At the end of a packing robot's upper arm, a fork joins the arm's tube to the elbow; 600 are needed a year. From the elbow axis, the carbon tube (50 mm outside) comes in along x and ends 67 mm away. Between the fork's sides turns a crank with a boss 17 thick, whose web, up to 17 thick as well, sweeps out to 45 mm towards the tube. On the other side the crank leaves a radius of 25.5 mm free. Two round caps, 46 mm across with a 20 x 10.5 pilot and three M3 screws on a 39 circle, carry the elbow shaft; their seats must be 40 apart. A sideways shove on the tool twists the arm with 135 Nm about x, and an emergency stop adds 550 N across it. Weight here slows every pick.

The fork moves with every pick, so it is 6061. The socket is turned, and the cheeks, slot and ramps are milled. Both 20 mm seats are bored in one pass, because the shaft takes its line from them.

A 19 mm slot leaves 1 mm on each side of the boss and two cheeks of 10.5, the length of the caps' pilots. It runs to 52 mm, past the web's sweep, and 14 mm of solid metal separate it from the tube's bore. The nose is 47 high and round, 2 mm inside the free radius.

The 135 Nm twist loads the cheeks against each other: 135 / 0.0295 = 4.6 kN each. Where the ramps begin, 30 mm out, that is 137 Nm on 3870 mm³, or 36 MPa. From there they swell to the 62 mm socket.

The tube is bonded over 51 mm of the 52 mm deep socket, at 0.7 MPa under the twist. Eight M5 screws pin it as a second hold.

CAD program (FreeCAD, mm):

```python
"""Elbow fork. The elbow's axis is z, and the socket points along x."""

import math
import FreeCAD as App
import Part
from FreeCAD import Vector

LEAD_IN = 0.5
GLUE_GAP = 0.2  # on the diameter
ARM_TUBE_D, SOCKET_D = 50, 62
SOCKET_DEEP = 52
SET_SCREWS = (15, 37)  # from the socket's mouth, four to a ring
FORK_MOUTH, FORK_H, FORK_W = 118, 47, 40
FORK_FLAT, FORK_FACE_RAMP, FORK_EDGE_RAMP, FORK_BLEND = 30, 53, 62, 11
FORK_SLOT, FORK_SLOT_END, FORK_SLOT_R = 19, 52, 6.5
CAP_PCD = 39
CAP_ANGLES = (60, 180, 300)
CAP_PILOT = 20


def polar(diameter, angles):
    return [(diameter / 2 * math.cos(math.radians(a)), diameter / 2 * math.sin(math.radians(a))) for a in angles]


def rims(part, diameter):
    return [e for e in part.Edges if isinstance(e.Curve, Part.Circle) and abs(2 * e.Curve.Radius - diameter) < 0.001]


def set_screw_seats(mouth):
    """Eight places round a socket that lies along x, each with its z pointing outward."""
    return [
        App.Placement(Vector(mouth - back, 0, 0), App.Rotation(Vector(1, 0, 0), turn))
        * App.Placement(Vector(0, 0, SOCKET_D / 2), App.Rotation())
        for back in SET_SCREWS
        for turn in (0, 90, 180, 270)
    ]


def blend_ramps(solid):
    """Round the edges where the flats turn into ramps."""
    edges = [e for e in solid.Edges if all(abs(v.X - FORK_FLAT) < 0.001 for v in e.Vertexes)]
    return solid.makeFillet(FORK_BLEND, edges)


def fork_side():
    """The fork as seen along the elbow's axis: a round end, and ramps up to the socket."""
    half, full = FORK_H / 2, SOCKET_D / 2 + 1
    ramp = FORK_FLAT + (FORK_EDGE_RAMP - FORK_FLAT) * (full - half) / (SOCKET_D / 2 - half)
    z = -SOCKET_D
    points = [(0, half), (FORK_FLAT, half), (ramp, full), (FORK_MOUTH, full), (FORK_MOUTH, -full), (ramp, -full), (FORK_FLAT, -half), (0, -half)]
    outline = Part.makePolygon([Vector(x, y, z) for x, y in points])
    end = Part.Arc(Vector(0, -half, z), Vector(-half, 0, z), Vector(0, half, z)).toShape()
    side = Part.Face(Part.Wire(outline.Edges + [end])).extrude(Vector(0, 0, 2 * SOCKET_D))
    return blend_ramps(side)


def fork_plan():
    """The fork as seen from above: two cheeks, and ramps up to the socket."""
    half, full = FORK_W / 2, SOCKET_D / 2 + 1
    ramp = FORK_FLAT + (FORK_FACE_RAMP - FORK_FLAT) * (full - half) / (SOCKET_D / 2 - half)
    edge = [(-FORK_H, half), (FORK_FLAT, half), (ramp, full), (FORK_MOUTH, full)]
    points = [Vector(x, -SOCKET_D, -z) for x, z in edge] + [Vector(x, -SOCKET_D, z) for x, z in edge[::-1]]
    plan = Part.Face(Part.makePolygon(points + points[:1])).extrude(Vector(0, 2 * SOCKET_D, 0))
    plan = blend_ramps(plan)

    slot = Part.makeBox(2 * FORK_SLOT_END, 4 * SOCKET_D, FORK_SLOT, Vector(-FORK_SLOT_END, -2 * SOCKET_D, -FORK_SLOT / 2))
    corners = [e for e in slot.Edges if abs(e.Vertexes[0].Y - e.Vertexes[1].Y) > 1]
    return plan.cut(slot.makeFillet(FORK_SLOT_R, corners))


# The socket, turned so that its seam stays clear of the set screws
along_x = Vector(1, 0, 0)
fork = Part.makeCylinder(SOCKET_D / 2, FORK_MOUTH + FORK_H, Vector(-FORK_H, 0, 0), along_x)
fork = fork.cut(Part.makeCylinder((ARM_TUBE_D + GLUE_GAP) / 2, SOCKET_DEEP + 1, Vector(FORK_MOUTH - SOCKET_DEEP, 0, 0), along_x))
fork = fork.makeChamfer(LEAD_IN, [e for e in fork.Edges if abs(e.CenterOfMass.x - FORK_MOUTH) < 0.001])
fork.rotate(Vector(0, 0, 0), along_x, 20)

fork = fork.common(fork_side()).common(fork_plan()).removeSplitter()

fork = fork.cut(Part.makeCylinder(CAP_PILOT / 2, 2 * SOCKET_D, Vector(0, 0, -SOCKET_D)))
fork = fork.makeChamfer(LEAD_IN, [e for e in rims(fork, CAP_PILOT) if abs(e.Curve.Center.z) > FORK_SLOT / 2 + 1])

holes = [Part.makeCylinder(3 / 2, 2 * SOCKET_D, Vector(x, y, -SOCKET_D)) for x, y in polar(CAP_PCD, CAP_ANGLES)]
set_screw = Part.makeCylinder(5 / 2, SOCKET_D / 2, Vector(0, 0, -SOCKET_D / 4))
holes += [set_screw.transformed(seat.toMatrix()) for seat in set_screw_seats(FORK_MOUTH)]
fork = fork.cut(holes).removeSplitter()

result = fork
Part.show(result)
```
